- First gear of a small toy drive, on the motor's shaft. Distances run from the motor's front face, along the shaft.
- Shaft: steel, 1 mm, ending at 3.8 mm. A flat leaves 0.85 mm and runs from 1.3 mm to the end.
- Mating wheel: acetal, 34 teeth, module 0.3, 20 degree pressure angle, profile shift −0.45, teeth thinned by 0.06 mm for backlash, from 1.4 to 2.9 mm. Centre distance 6.45 mm.
- A bulkhead fills the first 1 mm. A fixed stop stands at 4.2 mm.
- 16,000 rpm both ways; 0.26 mN m at stall, behind the motor's fuse.
- Greased, closed gearbox, indoors.
- 200,000 a year.

With a 34-tooth wheel of module 0.3, a centre distance of 6.45 mm leaves 9 teeth. Standard teeth that few would be badly undercut, so they get +0.45 profile shift. The wheel's −0.45 cancels it, and the centres stay where they are.

At stall the tooth force is only 0.26 / 1.35 = 0.19 N, so plastic is strong enough. PA6 is chosen because the wheel is acetal, and unlike plastics wear each other less. Injection moulding makes teeth and bore together.

The bore copies the shaft's flat and is 0.015 mm tight. The flat carries the torque, so the press stays light and the 0.6 mm wall under the teeth isn't split. The pinion is 2.5 mm long, as long as the flat, and covers the wheel's full width. A 0.15 mm chamfer starts it on the shaft.

The part in CadQuery (millimetres):

```python
"""Motor pinion. z = 0 is its face towards the motor, 1.3 mm from the motor's front face; the shaft runs out towards -z."""

import math
import cadquery as cq

fine_lead_in = 0.15
motor_shaft_d = 1
motor_shaft_flat = 0.85
pressure_angle = 20
shift = 0.45
pinion_addendum = 0.95
stages = ((9, 34), (9, 34), (9, 28))  # pinion and wheel, from the motor on
modules = (0.3, 0.3, 0.4)
motor_pinion_w = 2.5
light_press = 0.015


def polar(radius, angle):
    return radius * math.cos(math.radians(angle)), radius * math.sin(math.radians(angle))


def flatted(d, flat, undersize):
    """The hole for a shaft with a flat towards +y."""
    r = (d - undersize) / 2
    y = flat - d / 2 - undersize / 2
    x = math.sqrt(r**2 - y**2)
    return cq.Workplane("XY").moveTo(x, y).threePointArc((0, -r), (-x, y)).close()


def tip_radius(module, teeth, profile_shift, addendum):
    return module * (teeth / 2 + profile_shift + addendum)


def gear_outline(module, teeth, profile_shift, addendum, thinning):
    pitch_r = module * teeth / 2
    base_r = pitch_r * math.cos(math.radians(pressure_angle))
    root_r, tip_r = pitch_r + module * (profile_shift - 1.25), tip_radius(module, teeth, profile_shift, addendum)
    thickness = module * (math.pi / 2 + 2 * profile_shift * math.tan(math.radians(pressure_angle))) - thinning

    def involute(radius):
        angle = math.acos(min(base_r / radius, 1))
        return math.tan(angle) - angle

    def half_tooth(radius):
        return math.degrees(thickness / 2 / pitch_r + involute(pitch_r) - involute(radius))

    flank = [base_r + (tip_r - base_r) * (k / 5) ** 2 for k in range(6)]
    pitch = 360 / teeth
    outline = cq.Workplane("XY").moveTo(*polar(base_r, -half_tooth(base_r)))
    for middle in (pitch * k for k in range(teeth)):
        rising = [polar(r, middle - half_tooth(r)) for r in flank]
        falling = [polar(r, middle + half_tooth(r)) for r in reversed(flank)]
        outline = (
            outline.spline(rising[1:], includeCurrent=True)
            .threePointArc(polar(tip_r, middle), falling[0])
            .spline(falling[1:], includeCurrent=True)
            .threePointArc(polar(root_r, middle + pitch / 2), polar(base_r, middle + pitch - half_tooth(base_r)))
        )
    return outline.close()


def pinion_outline(stage):
    return gear_outline(modules[stage], stages[stage][0], shift, pinion_addendum, 0)


pinion = (
    pinion_outline(0)
    .extrude(-motor_pinion_w)
    .cut(flatted(motor_shaft_d, motor_shaft_flat, light_press).extrude(-motor_pinion_w))
    .faces(">Z")
    .edges(cq.selectors.BoxSelector((-motor_shaft_d / 2, -motor_shaft_d / 2, -0.1), (motor_shaft_d / 2, motor_shaft_d / 2, 0.1)))
    .chamfer(fine_lead_in)
)

result = pinion
```
